A short gear shaft in a robot's wrist needs a holder that can be built up on the bench and pushed in as a unit. Count depth inward from the seat face in the wrist casting.

The casting has a 48 mm bore, and outside the seat a 74 mm recess with four M5 threads on a 60 mm circle. The shaft runs in two ball bearings, 15 × 35 × 11 mm, with a 28 mm spacer between their inner rings. The inner bearing must end at depth 42, where a mitre gear of 47 mm follows.

On the outside, a neighbouring gear sweeps past from 15 mm above the seat. At peak, 1.05 kN acts on the mitre gear, 27 mm inward of the inner bearing's middle. Another 0.98 kN acts on a spur gear, 19.5 mm outward of the outer bearing's middle. Speed is 2,000 rpm, in grease. 300 a year.

All its surfaces are round and share one axis, so the holder is turned from C45 and drilled in a jig.

Two bearings and the spacer make 11 + 28 + 11 = 50 mm, which is the holder's length: 42 mm in the bore and 8 mm of flange. The bearings' middles are then 39 mm apart. If both gear forces add up, the inner bearing carries 1.05 × 66/39 + 0.98 × 19.5/39 = 2.3 kN.

The spigot is 47.96 mm, a sliding fit in the 48 mm bore, and leaves a wall of about 6.5 mm around the bearings. Their seats are 35.01 mm, so the outer rings slide in. Between them the bore drops to 30 mm, which gives each outer ring a shoulder.

The 72 mm flange has four 5.5 mm holes. With 5 mm screw heads it stands 13 mm high, 2 mm below the passing gear.

The part in CadQuery (millimetres):

```python
"""Lay cartridge: the gear shaft's holder. z = 0 is its inner end, at depth 42; z runs outward, so the seat face lies at z = 42."""

import cadquery as cq

LEAD = 0.5  # lead-in chamfers
SLIP = 0.04  # play of a pilot, taken off the shaft
G6 = 0.01  # play of a bearing ring that slides
CLEAR = {3: 3.4, 4: 4.5, 5: 5.5, 6: 6.6, 8: 9, 10: 11, 12: 13.5, 16: 17.5, 20: 22}

BEARINGS = {"6801": (12, 21, 5), "6201": (12, 32, 10), "6202": (15, 35, 11), "6806": (30, 42, 7), "6906": (30, 47, 9), "6910": (50, 72, 12), "6813": (65, 85, 10), "6820": (100, 125, 13)}
SLIDES = {name: d + G6 for name, (_, d, _) in BEARINGS.items()}  # where the inner ring is the pressed one
SMALL_BEVEL_BACK = 39
SHIM_T = 1
SMALL_SHOULDER = SMALL_BEVEL_BACK + SHIM_T
LAY_SEAT_Y = -82
LAY_FLANGE = 72
LAY_PILOT = 48
LAY_SCREWS_D = 60
LAY_SPIGOT, CARTRIDGE_L = -LAY_SEAT_Y - SMALL_SHOULDER, 50
GEAR_BEARING_W = BEARINGS["6202"][2]
SPACER_BORE = 30

flange = (
    cq.Workplane("XY")
    .workplane(offset=LAY_SPIGOT)
    .circle(LAY_FLANGE / 2)
    .extrude(CARTRIDGE_L - LAY_SPIGOT)
    .edges("<Z")
    .chamfer(LEAD)
)

cartridge = (
    cq.Workplane("XY")
    .circle((LAY_PILOT - SLIP) / 2)
    .extrude(LAY_SPIGOT)
    .union(flange)
    # bearing seats at both ends of the bore
    .faces(">Z")
    .workplane(origin=(0, 0, 0))
    .cboreHole(SPACER_BORE, SLIDES["6202"], GEAR_BEARING_W)
    .faces("<Z")
    .workplane(origin=(0, 0, 0))
    .hole(SLIDES["6202"], GEAR_BEARING_W)
    # lead-ins: the bore's shoulders, then the end faces
    .edges(cq.selectors.RadiusNthSelector(0))
    .chamfer(LEAD)
    .edges("<Z or >Z")
    .chamfer(LEAD)
    # screws
    .faces(">Z")
    .workplane(origin=(0, 0, 0))
    .polarArray(LAY_SCREWS_D / 2, 45, 360, 4)
    .hole(CLEAR[5])
)

result = cartridge
```
